This piece closes one side of a toy robot's foot gearbox and carries its motor. Measure from its inner face and the 2 mm wheel axle. Three gears turn on 2 mm pins, 14 mm long, at 10, 20 and 30 mm ahead of the axle; the gears start 6.3, 3.3 and 0.3 mm above the face. The motor sits outside, 40 mm ahead: a can of 20.1 mm with flats 15.1 mm apart, 25 mm long, with a 6.1 mm boss. Its rear boss ends 1.5 mm behind the can, and a post in the foot stands 0.2 mm behind that. A wheel's hub begins 22.5 mm outside the face, and that wheel can carry 9 N. The gear tray covers 60 x 20 mm, from 10 mm behind the axle to 50 ahead, and has 5.2 mm bosses for 2.6 mm screws 18.2 mm behind and 56 mm ahead, which stand 0.7 mm past the face. Grease inside, falls from a table outside; 200,000 a year.

Nylon suits a piece that must grip a motor by squeeze and take a knock through the axle without cracking. The plate is 2 mm thick.

The motor is held without screws. A cup 12 mm deep is 0.09 mm tight on the can for its first 2.8 mm, then opens by 1° so that the motor goes in easily. The flats stop it turning. The squeeze is only sure to hold the motor until the foot is closed, for nylon creeps, and swells with moisture by about 0.1 mm over the can. From then on the foot's post keeps the motor in, also in a fall, so that post must stay.

The pins' seats are blind. Posts 6 and 3 mm high stand under the two higher gears, and keep them at their level with 0.3 mm of play on this side. The third pin, at the motor's end where the load is least, sits only 1.3 mm deep here and relies on the tray.

On the outside a hub reaches 21.5 mm out, so the axle is carried 1 mm from the wheel. Only its last 2.8 mm fits closely, at 2.15 mm; the rest of the bore is drafted. Shallow recesses centre the tray's bosses.

The model, in build123d:

```python
"""Gearbox plate. The axle is at the origin, the inner face at z = 0, and ahead is -x.

It is built with its outside up and mirrored at the end, so that the gears lie at +z and the motor at -z."""

import math
from build123d import *

def rect(u0, u1, v0, v1):
    return [(u0, v0), (u1, v0), (u1, v1), (u0, v1)]


DRAFT = 1
RIB_DRAFT = 0.6
CLEAR_D = 2.8
BOSS_D = 5.2
WHEEL_W = 7
WHEEL_X = 23
MODULE = 0.5
PINION_TEETH = 10
WHEEL_TEETH = 30
GEAR_STEP = 3
GEAR_END = 0.3
PIN_D = 2
PIN_L = 14
SPACER_D = 3.9
PIN_BOSS_FLOOR = 0.7
FOOT_GEARS = 3
STAGE = MODULE * (PINION_TEETH + WHEEL_TEETH) / 2
CASE_FLOOR = 2
MOTOR_D = 20.1
MOTOR_FLATS = 15.1
MOTOR_BOSS_D = 6.1
MOTOR_CUP = 12
GEARBOX_X = 3
GEARBOX_R = 10
GEARBOX_LUGS = (18.2, -56)


def slope(degrees):
    return math.tan(math.radians(degrees))


def inset(points, by):
    """An outline with its edges moved inward, all alike or each by its own amount."""
    count = len(points)
    by = by if isinstance(by, list) else [by] * count
    hand = math.copysign(1, sum(a[0] * b[1] - b[0] * a[1] for a, b in zip(points, points[1:] + points[:1])))
    inward = [Vector(a[1] - b[1], b[0] - a[0]).normalized() * hand for a, b in zip(points, points[1:] + points[:1])]
    out = []
    for k, p in enumerate(points):
        m, n = inward[k - 1], inward[k]
        det = m.X * n.Y - m.Y * n.X
        move = n * by[k] if abs(det) < 1e-6 else Vector(by[k - 1] * n.Y - by[k] * m.Y, by[k] * m.X - by[k - 1] * n.X) / det
        out.append((p[0] + move.X, p[1] + move.Y))
    return out


def outline(points, r=0):
    """A closed wire through points, its corners rounded by r, one radius or a list."""
    points = [Vector(p) for p in points]
    corners = []
    for k, (p, radius) in enumerate(zip(points, r if isinstance(r, list) else [r] * len(points))):
        back, on = points[k - 1] - p, points[(k + 1) % len(points)] - p
        half = math.radians(back.get_angle(on)) / 2
        if not radius or half > 1.56:
            corners.append([p])
            continue
        run = min(radius / math.tan(half), 0.48 * back.length, 0.48 * on.length)
        back, on = back.normalized(), on.normalized()
        corners.append([p + back * run, p + (back + on).normalized() * run * math.tan(half) * (1 / math.sin(half) - 1), p + on * run])
    edges = []
    for corner, after in zip(corners, corners[1:] + corners[:1]):
        edges += [Edge.make_three_point_arc(*corner)] if len(corner) > 1 else []
        edges.append(Edge.make_line(corner[-1], after[0]))
    return Wire(edges)


def lofted(wires, ruled=True):
    """A loft whose flat faces are true planes."""
    solid = Solid.make_loft(wires, ruled)
    flat = [f for f in solid.faces() if f.geom_type == GeomType.BSPLINE and f.is_planar]
    return Solid(Shell([Face(f.outer_wire()) if f in flat else f for f in solid.faces()])) if flat else solid


def prism(points, h0, h1, r=0, draft=0):
    """An outline at h0, drawn up to h1; it narrows by the draft."""
    lean = (h1 - h0) * slope(draft)
    if not draft:
        return Solid.extrude(Face(outline([(*p, h0) for p in points], r)), (0, 0, h1 - h0))
    return lofted([outline([(*p, h0) for p in points], r), outline([(*p, h1) for p in inset(points, lean)], r and max(r - lean, 0.2))])


def turned(profile, r=0, arc=360):
    """A profile of (radius, length) revolved about z."""
    return Solid.revolve(Face(outline([(p[0], 0, p[1]) for p in profile], r)), arc, Axis.Z)


def rod(at, d, h0, h1, draft=0):
    """A cylinder along the pull, d across at h0; it narrows toward h1 by the draft."""
    plane = Plane((*at, h0), (0.8, 0.6, 0), (0, 0, math.copysign(1, h1 - h0)))
    if not draft:
        return Solid.make_cylinder(d / 2, abs(h1 - h0), plane)
    return Solid.make_cone(d / 2, d / 2 - abs(h1 - h0) * slope(draft), abs(h1 - h0), plane)


def common(solid, *others):
    """What a solid shares with others that don't touch each other."""
    return list(solid.intersect(Compound(list(others))).solids())


def cored(at, d, *levels, draft=RIB_DRAFT):
    """A hole along the pull, through four rising levels: a straight seat between the middle two, and drafted outward from it."""
    low, foot, top, high = levels
    r, lean = d / 2, slope(draft)
    profile = [(0, low), (r + (foot - low) * lean, low), (r, foot), (r, top), (r + (high - top) * lean, high), (0, high)]
    return turned(list(dict.fromkeys(profile))).rotate(Axis.Z, 37).moved(Pos(*at))


def pin_seat(at, d, mouth, floor, play=0.06):
    """A blind hole that centres a pin on its last 2.8 mm, or on its whole depth where that is less."""
    return cored(at, d + play, mouth, floor - 2.8, floor, floor, draft=DRAFT)


def join(*solids):
    add(list(solids), clean=False)


def cut(*solids):
    if solids:
        add(list(solids), clean=False, mode=Mode.SUBTRACT)


def other_hand(piece, about=Plane.XY):
    with BuildPart() as twin:
        add(piece.mirror(about), clean=False)
    return twin.part


def can(at, grow, h0, h1, draft=0):
    """The motor's section, made larger all round."""
    flat = MOTOR_FLATS / 2 + grow
    return common(rod(at, MOTOR_D + 2 * grow, h0, h1, draft), prism(rect(at[0] - 20, at[0] + 20, at[1] - flat, at[1] + flat), min(h0, h1) - 0.5, max(h0, h1) + 0.5, 0, draft * math.copysign(1, h1 - h0)))[0]


def motor_cup(at, floor):
    """The cup that grips the can at its floor, and what is cut from it."""
    return can(at, 1.6, floor - 1, floor + MOTOR_CUP, DRAFT), [can(at, -0.045, floor, floor + 2.8), can(at, -0.045, floor + 2.8, floor + MOTOR_CUP + 1, -DRAFT), rod(at, MOTOR_BOSS_D + 0.1, floor - 4, floor + 1)]


def foot_train():
    """From the axle forward: the compound gears, then the motor."""
    return [(-(k + 1) * STAGE, 0) for k in range(FOOT_GEARS + 1)]


def gear_h(k, count):
    """Where the k-th compound gear from the output begins, above the motor's wall."""
    return GEAR_END + (count - 1 - k) * GEAR_STEP


def pin_floors(k, count):
    """The floors of the two seats of that gear's pin, 0.5 further apart than the pin is long. The output's pin goes 2.6 into the tray."""
    low = max(gear_h(k, count) - 5.6, PIN_BOSS_FLOOR - CASE_FLOOR)
    return low, low + PIN_L + 0.5


def wall_seats(places, wall=0):
    """The posts and the holes for the gears' pins in the half that carries the motor, as it lies in its mould."""
    count, bosses, holes = len(places) - 1, [], []
    for k, at in enumerate(places[:count]):
        mouth = GEAR_END - wall - gear_h(k, count)
        bosses += [rod(at, SPACER_D, mouth, 1 - wall + 4 * (wall < 0), -RIB_DRAFT)] * (k < count - 1)
        holes.append(pin_seat(at, PIN_D, mouth - 2, -wall - pin_floors(k, count)[0]))
    return bosses, holes


def gearbox_outline(t=0):
    return inset(rect(foot_train()[-1][0] - GEARBOX_R, GEARBOX_R, -GEARBOX_R, GEARBOX_R), t)


def axle_hub_h():
    return WHEEL_X - WHEEL_W / 2 + GEARBOX_X - 1


lugs, motor, (spacers, seats) = [(u, 0) for u in GEARBOX_LUGS], foot_train()[-1], wall_seats(foot_train())
cup, seat = motor_cup(motor, CASE_FLOOR)
with BuildPart() as plate:
    join(prism(gearbox_outline(), 0, CASE_FLOOR, GEARBOX_R - 0.5), prism(rect(GEARBOX_LUGS[1] - 4.2, GEARBOX_LUGS[0] + 4.2, -4.2, 4.2), 0, CASE_FLOOR, 4))
    join(can(motor, 1.6, 0, CASE_FLOOR - 1), cup, rod((0, 0), 5.4, 1, axle_hub_h(), RIB_DRAFT))
    join(*spacers)
    cut(*seat, *seats, cored((0, 0), PIN_D + 0.15, -1, axle_hub_h() - 2.8, 30, 30))
    cut(*[rod(p, CLEAR_D, -1, 3) for p in lugs], *[rod(p, BOSS_D + 0.15, -1, 0.8) for p in lugs])

result = other_hand(plate.part)
```
